- Closes the end of a linear stage's body and hides the screws and edges there.
- Datum: the body's end face, at mid-width and underside. The body is bolted down on its underside, and the machine's surface may run on below the cap.
- Behind it: a base channel 125 wide and 42 high with 4 mm top corners. Above that is a cover 103 wide, 65 high at its shoulders and 75 at the crown, which may end 0.3 short of the face.
- M3 threads in the end face at x = ±22.25, height 34, and x = ±8, height 66.
- It may stand out 10 mm at most.
- The other end of the body takes the same piece, drilled for three M8 panel sockets 43 to one side, at heights 18, 34 and 50. Their nuts are 11 across flats.
- No load beyond knocks; indoors.
- 500 a year plain and 500 for drilling.

A thousand shots a year from one mould suit ABS, and a shape that is the same left and right serves both ends.

The cap is a shell 6 mm deep with a 2.2 mm face and rim, drafted 1.5° inside and out. It follows the base's outline, except along the lower edge, and stands 0.6 mm proud of the cover, which hides small offsets between the two.

Four bosses, 10 mm across, reach down to the rim's plane. The screws therefore press on solid plastic against the body and do not bow the face. Recesses 6.4 wide and 2 deep sink the M3 button heads, which are 1.65 high. The 3.8 mm holes allow for position errors. They also let the cap sit up to 0.35 mm low, until the recesses meet the 5.7 mm heads. The same play lets it turn. The four screws lie on a circle of 24.1 mm radius, and the straight lower edge ends 59.5 mm from the middle, so a lower corner can drop by 0.35 × 59.5 / 24.1 = 0.86 mm. A lower edge level with the underside could then hold the body's end off its seat. That edge therefore lies 1.5 mm above the underside, and the inside of its rim is raised with it. This leaves 0.6 mm for position errors. The lowest 1.5 mm of the body's end face stays in sight.

The area 43 mm from the middle is left flat and free of bosses, so that sockets and nuts can clamp on the plain 2.2 mm face.

The model, in build123d:

```python
"""End cap. A shallow shell; its rim lies on z = 0, y is the height above the body's underside, and z points out of the body."""

import math
from build123d import *

BASE_W = 125
BASE_H = 42
CAP_T = 6
SIDE = BASE_W / 2
WALL_R = 4
COVER_W = 103
COVER_TOP = 75
COVER_SHOULDER = 65
COVER_R = 3.5
CROWN_R = ((COVER_W / 2) ** 2 + (COVER_TOP - COVER_SHOULDER) ** 2) / (2 * (COVER_TOP - COVER_SHOULDER))
CAP_PROUD, CAP_WALL, CAP_DRAFT, CAP_EDGE, CAP_FILLET = 0.6, 2.2, 1.5, 0.8, 0.6
CAP_LIFT = 1.5  # lower edge above the body's underside; the screws' play lets a corner drop by 0.86
CAP_SCREWS = [(s * x, z) for x, z in ((22.25, 34), (8, 66)) for s in (-1, 1)]
CAP_BOSS_D, CAP_RECESS_D, CAP_RECESS, CAP_HOLE_D = 10, 6.4, 2, 3.8
UP = (0, 0, 1)


def outline(corners, plane=Plane.XY):
    """A sketch through corners (u, v) or (u, v, radius)."""
    with BuildSketch(plane) as sketch:
        Polygon(*[c[:2] for c in corners], align=None)
        for u, v, radius in (c for c in corners if len(c) == 3):
            fillet(sketch.vertices().sort_by_distance((u, v, 0))[0], radius)
    return sketch.sketch


def symmetric(half):
    """The corners of the right half, and their mirror images."""
    return half + [(-c[0], *c[1:]) for c in reversed(half)]


def turned(profile):
    """A solid of revolution about z, through (radius, z)."""
    with BuildPart() as solid:
        revolve(outline(profile, Plane.XZ), Axis.Z)
    return solid.part


def crown(gap, bottom, radius):
    """The cover's outline, larger by gap, down to bottom."""
    half, r = COVER_W / 2 + gap, CROWN_R + gap
    shoulder = COVER_TOP - CROWN_R + math.sqrt(r * r - half * half)
    with BuildSketch() as sketch:
        with BuildLine():
            Polyline((-half, shoulder), (-half, bottom), (half, bottom), (half, shoulder))
            ThreePointArc((half, shoulder), (0, COVER_TOP + gap), (-half, shoulder))
        make_face()
        fillet(sketch.vertices().group_by(Axis.Y)[-1], radius)
    return sketch.sketch


def cap_outline(inset=0.0):
    with BuildSketch() as sketch:
        add(outline(symmetric([(SIDE - inset, CAP_LIFT + inset, 3 - inset), (SIDE - inset, BASE_H - inset, WALL_R - inset)])))
        add(crown(CAP_PROUD - inset, BASE_H / 2, COVER_R + CAP_PROUD - inset))
        fillet([v for v in sketch.vertices() if abs(v.Y - BASE_H + inset) < 0.01 and abs(v.X) < SIDE - WALL_R - 1], 1.5 + inset)
    return sketch.sketch


depth, lean = CAP_T - CAP_WALL, math.tan(math.radians(CAP_DRAFT))
boss = turned([(0, 0), (CAP_BOSS_D / 2, 0), (CAP_BOSS_D / 2 + depth * lean, depth), (0, depth)])
seat = CAP_T - CAP_RECESS
screw_hole = turned([(0, CAP_T), (CAP_RECESS_D / 2 + CAP_RECESS * lean, CAP_T), (CAP_RECESS_D / 2, seat, CAP_FILLET / 2),
                     (CAP_HOLE_D / 2 + seat * lean, seat), (CAP_HOLE_D / 2, 0), (0, 0)])
with BuildPart() as hollow:
    extrude(cap_outline(CAP_WALL), depth, dir=UP, taper=CAP_DRAFT)
    with Locations(*CAP_SCREWS):
        add(boss, mode=Mode.SUBTRACT)
    fillet(hollow.faces().sort_by(Axis.Z)[-1].edges(), CAP_FILLET)
with BuildPart() as cap:
    extrude(cap_outline(), CAP_T, dir=UP, taper=CAP_DRAFT)
    fillet(cap.faces().sort_by(Axis.Z)[-1].edges(), CAP_EDGE)
    add(hollow, mode=Mode.SUBTRACT)
    with Locations(*CAP_SCREWS):
        add(screw_hole, mode=Mode.SUBTRACT)

result = cap.part
```
